Eight embedding heads, each 52 mm wide and about 1.4 kg, ride up and down together on this part. Coordinates run from its centre, x across and y up. Behind it are four guide blocks at x = ±240, y = -22 and 56, each with four M4 threads, 5 mm deep, on a 26 mm square. A lifting bracket has M6 threads at x = ±24, y = 67.5; its screw stands 39 mm behind this part's front face.

Each head is held by two M5 screws at y = -40 and 50, through slots that allow ±2 mm in x, and has a tongue on its back, 9.85 mm wide and 3 mm high, at y = 5. The first head's screws are at x = -203; the others follow at 56 mm pitch. For another job, five heads sit at 90 mm pitch from the same first one. The sheet can push each head up with 36 N, on a line 87 mm in front of this part's front face. At the top of travel, two 12 mm buffers at x = ±266 meet this part at y = 88. Build rate: 40 a year.

The heads must be movable between two pitches and come out level each time. A slot, 10 mm wide and 3.5 mm deep, runs along the front and takes every head's tongue, so a head can shift sideways but not tilt. Twelve pairs of M5 threads serve both layouts, which share the first position.

The plate is 15 mm of 6061, light because it is lifted constantly. All screws into the guide blocks and the bracket are sunk below the front face, since the heads lie flat over it. Under the M4 heads 7.5 mm of metal remain, and an M4 x 12 screw then reaches 4.5 mm into the block's 5 mm thread.

A width of 576 mm puts the top edge fully under both buffers. The heads' upward push, 8 x 36 = 288 N, acts edgewise on 176 mm of height, where the plate is stiffest. As it acts 87 mm in front, and the lifting screw holds against it 39 mm behind, it also twists the plate with 288 x 0.126 = 36 N m, about half of it toward the blocks at each end. That puts about 1.5 MPa of shear into the 176 x 15 mm section and turns its middle by less than 0.04 degrees, so 15 mm carries it. It is milled from tooling plate, tapped and anodised.

The model, in build123d:

```python
"""Head plate."""

from build123d import *

UP = Vector(0, 0, 1)
UNDER = (Align.CENTER, Align.CENTER, Align.MAX)


def both(size, middle=0):
    return (middle - size, middle + size)


def row(count, pitch, middle=0):
    return [middle + (k - (count - 1) / 2) * pitch for k in range(count)]


def grid(xs, ys, zs):
    """Every point of the given x, y and z; each is one number or several."""
    xs, ys, zs = (v if isinstance(v, (list, tuple)) else [v] for v in (xs, ys, zs))
    return [(x, y, z) for x in xs for y in ys for z in zs]


CLEARANCE = {3: 3.4, 4: 4.5, 5: 5.5, 6: 6.6, 8: 9, 10: 11, 12: 13.5}
CAP_HEAD = {3: 5.5, 4: 7, 5: 8.5, 6: 10, 8: 13, 10: 16, 12: 18}
BLOCKS = {25: (40, 48, 84, 35, 35, 8), 20: (30, 44, 77.5, 36, 32, 6), 15: (28, 34, 61.4, 26, 26, 5), 12: (13, 27, 45.4, 20, 20, 3.5)}
HEAD_PITCH = 56
CARD_PITCH = 90
AXIS_Z = 1240
Z_RAIL_X = both(240)
Z_BLOCK_V = (-22, 56)
PLATE_W, PLATE_H, PLATE_T, PLATE_CORNER = 576, 176, 15, 25
Z_BRACKET, Z_BRACKET_V, Z_BRACKET_BOLTS = (64, 44, 35), 50, both(24)
HEAD_Z = 1117
HORN_X = row(8, HEAD_PITCH, 21)
FIVE_HORN_X = [HORN_X[0] + k * CARD_PITCH for k in range(5)]  # five heads for a 5 x 5 sheet that lies crosswise
HEAD_SPAN = (-37, 15)
HEAD_BOLT_X, HEAD_BOLT_Z, TONGUE_Z, TONGUE = -28, (83, 173), 128, (10, 3)


def facing(normal, points):
    return [Location(Plane(origin=p, z_dir=normal)) for p in points]


def drilled(d, depth, normal, points):
    """Holes into the face that looks along normal."""
    with Locations(*facing(normal, points)):
        Cylinder(d / 2, depth, align=UNDER, mode=Mode.SUBTRACT)


def counterbored(m, sink, depth, normal, points):
    drilled(CLEARANCE[m], depth, normal, points)
    drilled(CAP_HEAD[m] + 1, sink, normal, points)


def block_holes(size, alongs, acrosses):
    """Where the screws of guide blocks lie, along the rail and across it."""
    along, across = BLOCKS[size][3:5]
    return [v for a in alongs for v in both(along / 2, a)], [v for a in acrosses for v in both(across / 2, a)]


along, across = block_holes(15, Z_BLOCK_V, Z_RAIL_X)
with BuildPart() as plate:
    with BuildSketch() as plan:
        Rectangle(PLATE_W, PLATE_H)
        chamfer(plan.vertices().group_by(Axis.Y)[0], PLATE_CORNER)
    extrude(amount=-PLATE_T)
    with BuildSketch():  # the slot that keeps the heads level while they are set to their pitch
        with Locations((sum(HORN_X) / len(HORN_X) + sum(HEAD_SPAN) / 2, HEAD_Z + TONGUE_Z - AXIS_Z)):
            SlotCenterToCenter(len(HORN_X) * HEAD_PITCH + 4, TONGUE[0])
    extrude(amount=-TONGUE[1] - 0.5, mode=Mode.SUBTRACT)
    counterbored(4, 7.5, PLATE_T, UP, grid(across, along, 0))
    counterbored(6, 7, PLATE_T, UP, grid(Z_BRACKET_BOLTS, Z_BRACKET_V + Z_BRACKET[2] / 2, 0))
    drilled(5, PLATE_T, UP, grid([x + HEAD_BOLT_X for x in HORN_X + FIVE_HORN_X[1:]], [HEAD_Z + z - AXIS_Z for z in HEAD_BOLT_Z], 0))

result = plate.part
```
